Design the link that keeps a small lid on its cap after it has been pulled off. Both are round, on one axis, and each has a groove 1.3 mm wide. Take the middle of the cap's groove as zero: it is 5.7 mm across, behind a lip of 6.3 mm. The lid's groove lies 14.8 mm further forward when closed. It is 6 mm across, ahead of a lip of 6.6 mm on the side of the lid's mouth, and a flare of 7.6 mm closes its front.

The lid must slide 12 mm forward to come free, then swing out of the way so that a connector can be put into the cap. The link may stand out to one side but must not stiffen the pull, which should stay near 5 N. It is flexed at every use, some hundreds of times in all. We build 200,000 tools a year with one link each.

With the lid just free, the grooves are about 27 mm apart. The strap is a loop to one side, roughly 40 mm along its length, so the lid comes off before the strap pulls tight and can then swing aside.

A 1 mm round cord bends easily and adds little to the pull. I use polypropylene, which stands repeated flexing, and mould the strap flat in the parting face, with one pin for each eye.

The eyes have bores of 5.8 and 6.1 mm, 0.1 mm larger than their grooves, so they can turn as the lid swings. Each is 0.7 mm thick and 1.2 mm wide. To go on, they stretch 0.5 mm over the lips, between 8 and 9%, and that same step keeps them there.

CAD program (CadQuery, mm):

```python
"""Lid strap. Origin in the eye that sits on the cap."""

import cadquery as cq

play = 0.1
cap_front = -73.7
lid_end = -88.5
groove_d = 5.7
lid_groove_d = 6
lip_w = 0.8
eye_t, eye_w = 0.7, 1.2
eye_x = -(lid_groove_d + eye_t) / 2
groove_w = eye_w + play
cap_eye_y = cap_front + lip_w + groove_w / 2
lid_eye_y = lid_end + lip_w + groove_w / 2
cord_d = 1
strap_loop = [(-12.5, 1.5), (-17.5, -0.5), (-19, -5.5), (-16.5, -10.5), (-11, -13.5)]  # from the eye on the cap


def eye(y, d):
    bore, rim = d + play, d + play + 2 * eye_t
    return (
        cq.Workplane("XZ", origin=(0, y + eye_w / 2, 0))
        .circle(rim / 2)
        .circle(bore / 2)
        .extrude(eye_w)
    )


def cord(path):
    edge = path.val()
    section = cq.Plane(edge.startPoint(), (0, 0, 1), edge.tangentAt(0))
    return cq.Workplane(section).circle(cord_d / 2).sweep(path)


strap = (
    cord(cq.Workplane("XY").spline([(eye_x, 0), *strap_loop, (eye_x, lid_eye_y - cap_eye_y)]))
    .union(eye(0, groove_d))
    .union(eye(lid_eye_y - cap_eye_y, lid_groove_d))
)

result = strap
```
